The drive wheels of a light indoor toy need tyres. When the toy is blocked, one tyre has to slip and the drive swings round, so the tread also gets scuffed sideways.

What is fixed:

- The wheel's rim is 19.2 mm across, with a seat 4.2 mm wide. A flange 21 mm across closes its outer side, and the inner side is open.
- The axle runs 12 mm above the floor.
- Each tyre carries 1.5 N and should grip with up to about 1.4 N on a hard, smooth floor.
- The tyre must not turn on its rim, and it is fitted by hand on an assembly line.
- There are two on each toy, which makes 400,000 a year at a low price.

A grip of 1.4 N under 1.5 N asks for a friction coefficient of about 0.9, which a hard plastic tread cannot give. I choose a soft TPE. It grips nearly like rubber but is injection moulded in a short cycle without curing, which suits a cheap part in this number.

The outside is moulded at 24 mm, twice the axle's height, and grows by nearly 0.5 mm when the tyre is stretched on. The bore is 18.6 mm, so the tyre stretches by 0.6 mm, about 3 %, onto the rim. That holds it without glue and is still easy to push on by hand.

The section is a plain band 4 mm wide and 2.7 mm thick. It fits the seat with 0.2 mm to spare and stands at least 1.5 mm above the flange, so the flange stays off the floor.

Both outer edges have a 0.9 mm radius, so the tread does not catch when it is scuffed sideways. The two sides are alike, and the tyre can go on either way round.

The part in build123d (millimetres):

```python
"""Tyre."""

from build123d import *

WHEEL_D = 24
RIM_D = 19.2
TYRE_W = 4
TYRE_GRIP = 0.6  # stretched on by 3 %


def rounded(points, plane=Plane.XY):
    """A polygon; a third number rounds that corner."""
    with BuildSketch() as sketch:
        Polygon(*[p[:2] for p in points], align=None)
        for x, y, radius in (p for p in points if len(p) == 3):
            fillet(sketch.vertices().sort_by_distance((x, y, 0))[0], radius)
    return plane * sketch.sketch.face()


def revolved(profile):
    """A whole piece from its profile of radius and z."""
    with BuildPart() as piece:
        with BuildSketch(Plane.XZ):
            add(rounded(profile))
        revolve(axis=Axis.Z)
    return piece.part


inner = (RIM_D - TYRE_GRIP) / 2

result = revolved(((inner, 0), (WHEEL_D / 2, 0, 0.9), (WHEEL_D / 2, TYRE_W, 0.9), (inner, TYRE_W)))
```
